This plate closes the free end of a motorised aluminium slide at the tip of a long arm, and carries the far end of its ball screw. Heights are from the slide's back, widths from its centreline. The body is a channel 150 mm wide and 55 mm high, with M6 threads at heights 14 and 42, 69 mm to each side. The screw's axis is at height 34. Its ball bearing, 28 mm outside and 8 mm wide, must be free to move 2 mm lengthwise. A rubber buffer on an M6 stud 15 mm long sits at height 45, 40 mm to one side, and may be hit with 3 kN. A cover strip, its underside at height 57, overlaps the plate by 11.5 mm and is held by two M4 screws, 25 mm to each side. Whatever the slide carries passes at height 75. Eighty a year.

The bearing only steadies the screw, so its seat is 28 mm across and 10 mm deep: the 8 mm bearing plus the 2 mm it may float as the screw warms. It is bored to H7, so that the bearing's outer ring slides in it. A 20 mm plate leaves another 10 mm behind the seat, with a 22 mm hole through it. The same thickness gives the buffer's stud its full thread.

The plate is 68 mm high, 7 mm below the passing load. A step 12 mm wide is cut down to height 57, so the cover strip lies flat on it, and the plate's remaining edge shields the strip's end. The two M4 threads are in the step.

Aluminium 6061 matches the slide's body and keeps weight off the end of a long arm. At 80 a year it is milled from plate. Bearing seat and step are cut in one set-up, so the screw's axis and the cover refer to the same faces; the second set-up removes the grip, and a third drills the step's threads.

The part in CadQuery (millimetres):

```python
"""Idle end; x is the height from the slide's back, y the width from its centreline."""

import cadquery as cq

BOTH = (-1, 1)
PITCH = {3: 0.5, 4: 0.7, 5: 0.8, 6: 1, 8: 1.25, 10: 1.5, 12: 1.75, 16: 2, 20: 2.5}
CLEAR = {3: 3.4, 4: 4.5, 5: 5.5, 6: 6.6, 8: 9, 10: 11, 12: 13.5, 16: 17.5}
SLIDE_W = 150
SLIDE_WALL = 12
SLIDE_END_T = 20
RUNNER_TOP = 56
SLIDE_COVER_STEP = 12
SLIDE_COVER_SCREW_Y = 25
SLIDE_COVER_X = RUNNER_TOP + 1
BUFFER_AT = (45, 40)
SLIDE_AXIS = 34
SLIDE_BEARING, FLOAT = (12, 28, 8), 2  # 6001, free to slide in the idle end
SLIDE_END_SCREWS = [(x, y * (SLIDE_W - SLIDE_WALL) / 2) for x in (14, 42) for y in BOTH]
SLIDE_END_H = 68
DRIVE_END_Y = (-165, 80)
SHAFT_HOLE_D = 22


def tapped(d, depth):
    """The cutter for a blind thread into -x, drilled three pitches deeper to the drill's point."""
    drill = round(d - PITCH[d] + 0.01, 1)
    end = depth + 3 * PITCH[d]
    return (
        cq.Workplane("XY")
        .polyline([
            (0, 0),
            (0, d / 2),
            (-depth, d / 2),
            (-depth, drill / 2),
            (-end, drill / 2),
            (-end - 0.3 * drill, 0),
        ])
        .close()
        .revolve(360, (0, 0), (1, 0))
    )


BEARING_SEAT = SLIDE_BEARING[1]
SLIDE_COVER_SCREWS = [(s * SLIDE_COVER_SCREW_Y, SLIDE_COVER_STEP / 2) for s in BOTH]


def slide_end(y):
    """An end plate; z = 0 is its inner face, with the buffer's thread."""
    return (
        cq.Workplane("XY")
        .box(SLIDE_END_H, max(y) - min(y), SLIDE_END_T, centered=False)
        .translate((0, min(y), 0))
        .edges("|Z")
        .fillet(4)
        .copyWorkplane(cq.Workplane("XY", origin=(0, 0, SLIDE_END_T)))
        .pushPoints([BUFFER_AT])
        .hole(6)
        .pushPoints(SLIDE_END_SCREWS)
        .hole(CLEAR[6])
    )


def cover_step(body):
    step = (
        cq.Workplane("XY")
        .box(
            SLIDE_END_H - SLIDE_COVER_X,
            DRIVE_END_Y[1] - DRIVE_END_Y[0],
            SLIDE_COVER_STEP,
            centered=False,
        )
        .translate((SLIDE_COVER_X, DRIVE_END_Y[0], 0))
    )
    body = body.cut(step)
    for y, z in SLIDE_COVER_SCREWS:
        body = body.cut(tapped(4, 8).translate((SLIDE_COVER_X, y, z)))
    return body


part = cover_step(slide_end((-SLIDE_W / 2, SLIDE_W / 2)))
seat = (
    cq.Workplane("XY")
    .center(SLIDE_AXIS, 0)
    .circle(BEARING_SEAT / 2)
    .extrude(SLIDE_BEARING[2] + FLOAT)
)
shaft_hole = cq.Workplane("XY").center(SLIDE_AXIS, 0).circle(SHAFT_HOLE_D / 2).extrude(SLIDE_END_T)

result = part.cut(seat).cut(shaft_hole)
```
